Background: on a helicopter's rotor head, a hinged arm drags the swashplate round through a short hanging link. This part is the link's upper end; a bought ball link forms the lower one.

The pivot axis is the datum.

- The pivot is the steel shoulder of a screw, 4 mm thick and 10 long between the arm's face and the screw's head.
- The ball's centre hangs 31 below the pivot. The ball link reaches 16 up from there, with an M3 thread in its end, and is joined by an M3 stud.
- It swings 15 degrees each way, once a turn at 1,280 rpm, in dust and spray mist, without greasing.
- The ball pulls sideways, along the pivot's axis, with up to 15 N.
- Two are used in each machine, 400 a year.

Small swings, no grease and a steel pin suggest acetal, but at this pressure and speed it can't run on the pin without a bush, so a bronze one is pressed into it. The piece is milled from plate and its 6 mm pivot hole is reamed for the bush.

It is 9.8 wide, which leaves 0.1 at each side on the 10 mm shoulder. The width matters because the sideways pull acts 31 mm below and tries to tip the link on its pin: 15 × 31 = 465 N mm, or 6 × 465 / (4 × 9.8²) = 7 MPa at the ends of the bush. At half the width the pressure would be four times that.

The rubbing speed decides about the bush. Each turn the bore wipes 4 × 15 = 60 degrees round the pin, or 2.1 mm, and 21.3 turns a second make that 0.045 m/s. Pressure times speed is then 7 × 0.045 = 0.3 MPa m/s at the ends of the bore, where plain acetal bears about 0.1 dry on steel: it would run hot and wear the hole wide. The pivot hole is therefore 6 mm and takes a pressed-in, oil-filled sintered bronze bush, 4 × 6 and 9.8 long, which bears about 1.8. That leaves 1.5 mm of acetal round the bush, and the arm's face and the screw's head keep it from creeping out.

The eye has a radius of 4.5. Below it the sides taper to 7 mm at the end face, 15 below the pivot, where the ball link's shank begins. The M3 thread is 9 deep, and its core hole stops 1.5 mm short of the bush.

The part in FreeCAD (millimetres):

```python
"""Follower knuckle. Its pivot lies along z; a ball link is screwed to its end at -y."""

import FreeCAD as App
import Part
from FreeCAD import Vector

PITCH = {2.5: 0.45, 3: 0.5, 4: 0.7, 5: 0.8, 6: 1, 8: 1.25}  # ISO metric coarse
CORE = {2.5: 2.05, 3: 2.5, 4: 3.3, 5: 4.2, 6: 5, 8: 6.8}
BUSH_D = 6  # the pressed-in bronze bush, 4 x 6 and as long as the knuckle is wide
EYE_LENGTH = 16
Y = Vector(0, 1, 0)
Z = Vector(0, 0, 1)


def bored(shape, d, depth, point, out=Z):
    """A plain hole, sunk from a point on a face; out points out of that face."""
    return shape.cut(Part.makeCylinder(d / 2, depth, point, -out))


def tapped(shape, size, depth, point, out=Z):
    """A blind thread: the core hole runs three pitches deeper."""
    shape = bored(shape, size, depth, point, out)
    return bored(shape, CORE[size], depth + 3 * PITCH[size], point, out)


SWASH_Z = 575
FOLLOWER_Z = 606
KNUCKLE_WIDTH = 9.8
KNUCKLE_LENGTH = FOLLOWER_Z - SWASH_Z - EYE_LENGTH

# The flanks run from (+-4.5, 0) to (+-3.5, -KNUCKLE_LENGTH) and leave the round head
# where they cross it a second time, just below its middle.
t = 2 * 4.5 / (1 + KNUCKLE_LENGTH**2)
x, y = 4.5 - t, -KNUCKLE_LENGTH * t
bottom = -KNUCKLE_WIDTH / 2

head = Part.Arc(Vector(x, y, bottom), Vector(0, 4.5, bottom), Vector(-x, y, bottom)).toShape()
shank = Part.makePolygon([
    Vector(-x, y, bottom),
    Vector(-3.5, -KNUCKLE_LENGTH, bottom),
    Vector(3.5, -KNUCKLE_LENGTH, bottom),
    Vector(x, y, bottom),
])
profile = Part.Face(Part.Wire([head] + shank.Edges))

knuckle = profile.extrude(Vector(0, 0, KNUCKLE_WIDTH))
knuckle = bored(knuckle, BUSH_D, KNUCKLE_WIDTH + 2, Vector(0, 0, KNUCKLE_WIDTH / 2 + 1))
knuckle = tapped(knuckle, 3, 9, Vector(0, -KNUCKLE_LENGTH, 0), -Y)

result = knuckle
Part.show(result)
```
